This part closes the hatch through which a pool robot's owner lifts out the filter, and lets the flooded body fill and drain, in sun and chlorinated water; 30,000 a year. In mm from the floor midway between the axles (y rearward, z up), it swings 95° about y=188, z=258.5 on leaves at x=±40 (3.5 screws at y=161 and 141, pads at z=270.9), each loaded to 3.5 N m at the open stop, and in front carries a latch rocker on 5 mm trunnions at y=-144.5, z=235.5 and its retainer on screws at x=±43, y=-143, z=226. The body's edge falls from z=253.2 at the rear to 212.2 in front, 0.8 below the lid's; the filter's cover, to be kept down, lies at z=210 (x=±114, y=-105) and 238 (x=±100, y=109); a 2.2 mm window (x=±118, y=-79 to 75, five 2.9 screws), two side pods and a foam float (x=±20, y=107) are fixed to it.

The hinges decide the inside. At the open stop 3.5 N m acts on two screws 20 mm apart, which is 175 N each, too much to leave to a 2.6 mm skin. Each leaf therefore lies on two ribs, 20 mm apart, that run on forward and spread the moment.

I mould it in ASA for the sun, as one shell. Forty-seven slots let air and water through: 14 in the middle, nine on each facet and 15 at the tail. The window sits in a recess 2.25 mm deep, flush with the skin, on a ledge. Its posts and those of the pods stand in cups and are screwed from below, so no screw head lies on the outside.

Four hollow posts reach down to 0.8 mm above the filter's cover. They don't load it, but it can't float off its seat. Open cradles take the latch's trunnions, and the retainer closes them.

CAD program (build123d, mm):

```python
"""Lid."""

import math
from functools import cache
from build123d import *

HINGE = (188, 258.5)  # lid hinge
PILOT = 2.8
BOSS = 7.4
SMALL_CLEAR = 3.3
SMALL_BOSS = 6
DRAFT = 0.6
LID_WALL = 2.6
LID_ROWS = [
    (204, 288, 70, 282, 91, 265, 262.5, 254),
    (166, 290, 70, 284, 91, 266, 263, 254),
    (72, 292, 72, 285, 91, 267, 262, 250),
    (10, 288, 69, 281, 88, 264, 258.5, 248),
    (-50, 276.5, 65, 271, 83, 257.5, 250.5, 240),
    (-95, 264, 62, 259, 77, 250, 241, 230),
    (-135, 248.5, 59, 244, 71, 240.5, 230.5, 218),
    (-160, 234.5, 57, 230.5, 68, 228.5, 219, 207),
    (-186, 217, 56, 213, 66, 211.5, 203, 192),
]
LID_SHOULDER_X = (125, 170)
LID_PLAN = [(0, -174, 300), (46, -172, 4), (53, -166, 4), (100, -162, 100), (142, -147, 5), (136, -4, 15), (151, 60, 15), (134, 178, 9), (70, 189, 400), (0, 191, 400)]
LID_KNEE, LID_TAIL_LEAN = 265, 42  # above the knee the rear face leans forward
LID_SEAM = [(230, 254), (174, 254, 200), (57, 245, 300), (-8, 245, 200), (-99, 228, 250), (-148, 213, 20), (-270, 213)]  # y, z of the lid's lower edge
WINDOW_PLAN = [(0, -49, 300), (64, -51, 4), (113, -79, 4), (118, 58, 4), (72, 73, 8), (0, 75, 500)]
WINDOW_T = 2.2
WINDOW_LEDGE = 6
WINDOW_POSTS = [(0, 68, 281), (109, 52, 254), (-109, 52, 254), (107, -66, 239), (-107, -66, 239)]  # x, y, foot
VENT_PITCH, VENT_W, VENT_Y = 8.4, 5.8, (79.5, 93)
VENT_COUNT, SIDE_VENT_COUNT, TAIL_VENT_COUNT = 14, 9, 15
VENT_FRAME, VENT_RECESS = [(60.5, 78.5), (46.5, 94, 2)], 0.8  # the bars lie below the skin
SIDE_VENT = [(75.5, 79), (87, 74), (87, 79), (75.5, 84)]
SIDE_VENT_PITCH = 7.6
TAIL_VENT_PITCH, TAIL_VENT_W, TAIL_VENT_Y = 8, 4.2, (180, 185)
POD_POSTS = [(133, 72, 256), (124, 152, 258)]
CUP_FLOOR = 2  # under each post of window and pods
HINGE_X = 40
HINGE_LUG_PITCH = 33
HINGE_LUG_T = 3
KNUCKLE_D = 9
LEAF_TOP = 12.4
LEAF_SCREWS = [(0, -27), (0, -47)]
LEAF_RIB_X, LEAF_RIB_Y, LEAF_RIB_T = 10, (98, 137, 182), 1.6  # two ribs carry each leaf's moment into the lid
HOLD_DOWNS, HOLD_DOWN_D, HOLD_DOWN_GAP = [(114, -105), (100, 109)], 8.4, 0.8  # they keep the canister on its seat
FLOAT_Z = (254, 278)
FLOAT_POSTS, FLOAT_SEAT = [(20, 107), (-20, 107)], 268
BUTTON_PLAN = [(25, -158.4, 4), (30, -134.8, 4)]
BUTTON_GAP = 0.6
PIVOT = (-144.5, 235.5)
TRUNNION_D = 5
RETAINER_Z, RETAINER_SCREWS = (223.5, 226), [(43, -143), (-43, -143)]
CRADLE_X = (31, 34)
CANISTER_RIM = (-5, 221)
CANISTER_TILT = 7.5
COVER_T = 2
SIDE = Plane.YZ  # outlines in y, z; offsets are x
REAR = Plane(origin=(0, 0, 0), x_dir=(1, 0, 0), z_dir=(0, -1, 0))  # outlines in x, z; offsets are -y
UP = (0, 0, 1)


def tan(degrees):
    return math.tan(math.radians(degrees))


def polar(r, degrees):
    return r * math.cos(math.radians(degrees)), r * math.sin(math.radians(degrees))


def both(half):
    """A whole outline from its half with u >= 0."""
    return half + [(-p[0], *p[1:]) for p in reversed(half) if p[0]]


def flipped(points):
    return [(-p[0], *p[1:]) for p in points]


def rectangle(u0, u1, v0, v1, r=0):
    return [(u0, v0, r), (u1, v0, r), (u1, v1, r), (u0, v1, r)]


def corners(points):
    """Each corner with the one before and after it, and its radius."""
    spots = [Vector(p[0], p[1]) for p in points]
    return [(spots[k - 1], spots[k], spots[(k + 1) % len(spots)], p[2] if len(p) > 2 else 0) for k, p in enumerate(points)]


def inset(points, distance):
    """The outline moved inward, with its radii."""
    sense = math.copysign(1, sum(a.cross(b).Z for a, b, _, _ in corners(points)))
    out = []
    for a, b, c, r in corners(points):
        d0, d1 = (b - a).normalized(), (c - b).normalized()
        spot = b + Vector(-d0.Y - d1.Y, d0.X + d1.X) * (sense * distance / (1 + d0.dot(d1)))
        out.append((spot.X, spot.Y, r and max(r - math.copysign(1, d0.cross(d1).Z) * sense * distance, 0.4)))
    return out


def outline(points, plane=Plane.XY):
    """A closed wire through corners (u, v) or (u, v, radius)."""
    edges, ends = [], []
    for a, b, c, r in corners(points):
        d0, d1 = (b - a).normalized(), (c - b).normalized()
        half = math.acos(max(-1, min(1, d0.dot(d1)))) / 2
        reach = min(r * math.tan(half), 0.48 * (b - a).length, 0.48 * (c - b).length)
        ends.append((b - d0 * reach, b + d1 * reach, b + (d1 - d0).normalized() * reach * math.tan(half / 2) if reach > 1e-6 else None))
    for (start, end, middle), (following, _, _) in zip(ends, ends[1:] + ends[:1]):
        if middle is not None:
            edges.append(Edge.make_three_point_arc(*(plane.from_local_coords(p) for p in (start, middle, end))))
        edges.append(Edge.make_line(plane.from_local_coords(end), plane.from_local_coords(following)))
    return Wire(edges)


def stack(levels, plane=Plane.XY):
    """A solid with straight flanks through outlines at heights: [(height, outline), ...]."""
    return Solid.make_loft([outline(points, plane.offset(h)) for h, points in levels], ruled=True)


def prism(points, start, end, plane=Plane.XY, draft=0):
    """An outline drawn from start to end; with draft it narrows toward the end."""
    if draft:
        return stack([(start, inset(points, 0)), (end, inset(points, abs(end - start) * tan(draft)))], plane)
    return Solid.extrude(Face(outline(points, plane.offset(start))), plane.z_dir * (end - start))


def block(x0, x1, y0, y1, z0, z1):
    return prism(rectangle(x0, x1, y0, y1), z0, z1)


def peg(at, way, d, length, draft=0):
    """A round pin, boss or hole; with draft it narrows along its way."""
    plane = Plane(origin=at, z_dir=way)
    return Solid.make_cone(d / 2, d / 2 - length * tan(draft), length, plane) if draft else Solid.make_cylinder(d / 2, length, plane)


def pilot(at, way, d, length):
    """A cored hole for a thread-forming screw, d across where the thread grips."""
    return peg(at, way, d + 0.1, length, DRAFT)


def rib(x0, x1, y0, y1, root, tip):
    """A block with draft from its root to its tip."""
    return prism(rectangle(x0, x1, y0, y1), root, tip, draft=DRAFT)


def fin(profile, thickness, root, way=1):
    """An upright rib in the x, z plane, which thins away from the height of its root."""
    reach = max(way * (p[1] - root) for p in profile) + 0.1
    back = max(way * (root - p[1]) for p in profile) + 0.1
    wedge = both([(thickness / 2 + back * tan(DRAFT), root - way * back), (thickness / 2 - reach * tan(DRAFT), root + way * reach)])
    return one(prism(profile, -thickness, thickness, REAR) & prism(wedge, -300, 300, SIDE))


def turned(profile, place=Location()):
    """A profile of (radius, z) corners revolved about z."""
    return Solid.revolve(Face(outline(profile, REAR)), 360, Axis.Z).moved(place)


def pair(*shapes):
    """The shapes on the left, and their mirror images on the right."""
    return [*shapes, *(s.mirror(Plane.YZ) for s in shapes)]


def one(shapes):
    """The result of a boolean as one shape."""
    return Part(shapes.solids()) if len(shapes.solids()) > 1 else shapes.solids()[0]


def between(rows, at):
    """The row at a place, on curves that pass through the rows and never overshoot them."""
    rows = sorted(rows)
    rates = [[(v - u) / (b[0] - a[0]) for u, v in zip(a, b)] for a, b in zip(rows, rows[1:])]
    slopes = [rates[0], *([2 * p * q / (p + q) if p * q > 0 else 0 for p, q in zip(a, b)] for a, b in zip(rates, rates[1:])), rates[-1]]
    k = min(max(sum(r[0] <= at for r in rows) - 1, 0), len(rows) - 2)
    h = rows[k + 1][0] - rows[k][0]
    t = (at - rows[k][0]) / h
    return [(1 + 2 * t) * (1 - t) ** 2 * a + t * (1 - t) ** 2 * h * p + t * t * (3 - 2 * t) * b + t * t * (t - 1) * h * q for a, b, p, q in zip(rows[k], rows[k + 1], slopes[k], slopes[k + 1])]


def stations(rows, count):
    """Rows at even steps, each with the rate at which its columns change."""
    first, last = rows[0][0], rows[-1][0]
    places = [first + (last - first) * k / (count - 1) for k in range(count)]
    return [(between(rows, s), [(b - a) / 8 for a, b in zip(between(rows, s - 4), between(rows, s + 4))]) for s in places]


def tilted(at, degrees):
    """The plane through (y, z) that rises toward the rear."""
    return Plane(origin=(0, *at), x_dir=(1, 0, 0), z_dir=(0, *polar(1, 90 + degrees)))


RIM = tilted(CANISTER_RIM, CANISTER_TILT)


@cache
def under_lid(depth=0):
    """All that lies under the lid's crown, facets and shoulders."""
    sections = []
    for (y, crown, x1, z1, x2, z2, z3, z4), rate in stations(LID_ROWS, 14):
        drop, shift = depth * math.hypot(1, rate[1]), depth * math.tan(math.atan2(z1 - z2, x2 - x1) / 2)
        half = [(x1 - shift, z1), (x2 - shift, z2), (LID_SHOULDER_X[0], z3), (LID_SHOULDER_X[1], z4), (LID_SHOULDER_X[1], 170)]
        left, right = ([Vector(s * x, y, z - drop) for x, z in half] for s in (1, -1))
        edges = [Edge.make_three_point_arc(right[0], (0, y, crown - drop), left[0]), Edge.make_line(left[4], right[4])]
        for p in (left, right):
            edges += [Edge.make_line(p[0], p[1]), Edge.make_three_point_arc(*p[1:4]), Edge.make_line(p[3], p[4])]
        sections.append(Wire(edges))
    return Solid.make_loft(sections)


@cache
def lid_skin(depth=0):
    plan, rise = both(LID_PLAN), 300 - LID_KNEE
    lean = [(x, y - rise * tan(LID_TAIL_LEAN) * (y > 100), r) for x, y, r in inset(plan, depth + 1.5)]
    sides = stack([(195, inset(plan, depth - 1)), (LID_KNEE - depth * 0.4, inset(plan, depth + 0.8)), (300 - depth * 0.4, lean)])
    return one(under_lid(depth) & sides)


@cache
def below_seam(drop=0):
    """All that lies under the lid's lower edge."""
    return prism([(y, z - drop, *r) for y, z, *r in LID_SEAM] + [(LID_SEAM[-1][0], -20), (LID_SEAM[0][0], -20)], -230, 230, SIDE)


HINGE_W = HINGE_LUG_PITCH + HINGE_LUG_T


def lid_posts():
    return WINDOW_POSTS + POD_POSTS + flipped(POD_POSTS)


def leaf_screws():
    return [(x + dx, HINGE[0] + dy) for x in (-HINGE_X, HINGE_X) for dx, dy in LEAF_SCREWS]


def hinge_notches(grow=0):
    half, top = HINGE_W / 2 + 0.9 + grow, HINGE[1] + KNUCKLE_D / 2 + 0.8 + grow
    return pair(prism(both([(half + 1, 245), (half, top)]), -200, 1 + grow - TAIL_VENT_Y[1], REAR).translate((HINGE_X, 0, 0)))


def window_opening():
    """The opening inside the window's ledge, which widens at each post."""
    return one(prism(inset(both(WINDOW_PLAN), WINDOW_LEDGE), 225, 300).cut(*[peg((x, y, 220), UP, 13, 90) for x, y, _ in WINDOW_POSTS]))


def button_opening():
    return prism(inset(both(BUTTON_PLAN), -BUTTON_GAP), 215, 260)


def vent_frames():
    """The plans of the recesses round the middle vents and those on each facet."""
    run = (SIDE_VENT_COUNT - 1) * SIDE_VENT_PITCH
    side = inset([(x, y + run * (k > 1), 0.4) for k, (x, y) in enumerate(SIDE_VENT)], -0.7)
    return [both(VENT_FRAME), side, flipped(side)]


def leaf_ribs():
    """On the left: the leaf's pad lies on them, and they run on over the float."""
    (front, step, back), pad, t = LEAF_RIB_Y, HINGE[1] + LEAF_TOP, LEAF_RIB_T
    profile = [(front, 295), (front, FLOAT_Z[1] + 7), (front + 20, FLOAT_Z[1] + 0.5), (step - 1, FLOAT_Z[1] + 0.5), (step, pad), (HINGE[0] - 18, pad), (back, pad + 6), (back, 295)]
    ribs = [fin(profile, t, 288, -1).rotate(Axis.Z, 90).translate((HINGE_X + way * LEAF_RIB_X, 0, 0)) for way in (-1, 1)]
    return ribs + [rib(HINGE_X - LEAF_RIB_X, HINGE_X + LEAF_RIB_X, HINGE[0] + dy - t / 2 - 0.1, HINGE[0] + dy + t / 2 + 0.1, 295, pad + 1) for _, dy in LEAF_SCREWS]


def rim_layer(low, high):
    return prism(rectangle(-150, 150, -170, 170), low, high, RIM)


def rim_z(y):
    return CANISTER_RIM[1] + (y - CANISTER_RIM[0]) * tan(CANISTER_TILT)


ledge = prism(inset(both(WINDOW_PLAN), -LID_WALL), 225, 300).cut(under_lid(WINDOW_T + LID_WALL))
leaf_top = HINGE[1] + LEAF_TOP
(y, z), r = PIVOT, TRUNNION_D / 2 + 0.2
slot = rectangle(y - r, y + r, 200, z + r, 1.5)
cradle = rib(CRADLE_X[0] - 0.1, CRADLE_X[1] + 0.1, y - 5.5, y + 5.5, 250, z - 5).cut(prism(slot, 0, 50, SIDE))
fittings = [peg((x, y, z - CUP_FLOOR), UP, SMALL_BOSS + 4.4, 16, -DRAFT) for x, y, z in lid_posts()]  # cups for the posts of window and pods
fittings += [peg((x, y, leaf_top), UP, BOSS - 0.4, 22, -DRAFT) for x, y in leaf_screws()]
fittings += pair(*leaf_ribs())
fittings += [peg((x, y, FLOAT_SEAT), UP, BOSS - 0.4, 26, -DRAFT) for x, y in FLOAT_POSTS]
fittings += [prism(rectangle(x - 0.7, x + 0.7, y - 18, y + 26), 295, FLOAT_Z[1], draft=DRAFT) for x, y in FLOAT_POSTS]  # the float presses up on these
fittings += [peg((x, y, RETAINER_Z[1]), UP, BOSS - 0.4, 22, -DRAFT) for x, y in RETAINER_SCREWS] + pair(cradle)
room = one(lid_skin(LID_WALL).cut(ledge).cut(*fittings))
vents = []
for k in range(VENT_COUNT):
    x = (k - (VENT_COUNT - 1) / 2) * VENT_PITCH
    back = lambda u: VENT_Y[1] - max(abs(u) - 46, 0) * 0.95
    vents.append(prism([(x - VENT_W / 2, VENT_Y[0]), (x + VENT_W / 2, VENT_Y[0]), (x + VENT_W / 2, back(x + VENT_W / 2)), (x - VENT_W / 2, back(x - VENT_W / 2))], 275, 300))
vents += pair(*[prism([(x, y + k * SIDE_VENT_PITCH) for x, y in SIDE_VENT], 258, 300) for k in range(SIDE_VENT_COUNT)])
for k in range(TAIL_VENT_COUNT):
    x = (k - TAIL_VENT_COUNT // 2) * TAIL_VENT_PITCH
    vents.append(block(x - TAIL_VENT_W / 2, x + TAIL_VENT_W / 2, TAIL_VENT_Y[0], TAIL_VENT_Y[1], 262, 290))
tubes = [peg((x, y, rim_z(y)), UP, HOLD_DOWN_D, 45, -DRAFT).cut(peg((x, y, rim_z(y)), UP, HOLD_DOWN_D - 2.4, 45, DRAFT)) for x, y in HOLD_DOWNS]
with BuildPart() as lid:
    add(lid_skin())
    add([room, below_seam()], mode=Mode.SUBTRACT)
    add(prism(both(WINDOW_PLAN), 225, 300).cut(under_lid(WINDOW_T + 0.05)), mode=Mode.SUBTRACT)  # the window's seat
    add([prism(plan, 258, 300).cut(under_lid(VENT_RECESS)) for plan in vent_frames()], mode=Mode.SUBTRACT)
    add([window_opening(), button_opening(), *vents, *hinge_notches()], mode=Mode.SUBTRACT)
    add([turned([(0, -3), (SMALL_CLEAR / 2, -3), (SMALL_CLEAR / 2, 0), (SMALL_BOSS / 2 + 0.2, 0), (SMALL_BOSS / 2 + 0.4, 16), (0, 16)], Pos(p)) for p in lid_posts()], mode=Mode.SUBTRACT)
    add([pilot((x, y, leaf_top), UP, PILOT, 14) for x, y in leaf_screws()], mode=Mode.SUBTRACT)
    add([pilot((x, y, FLOAT_SEAT), UP, PILOT, 20) for x, y in FLOAT_POSTS], mode=Mode.SUBTRACT)
    add([pilot((x, y, RETAINER_Z[1]), UP, PILOT, 12.5) for x, y in RETAINER_SCREWS], mode=Mode.SUBTRACT)
    add(pair(*[one(one(tube & rim_layer(COVER_T + HOLD_DOWN_GAP, 60)) & under_lid(LID_WALL / 2)) for tube in tubes]))

result = lid.part
```
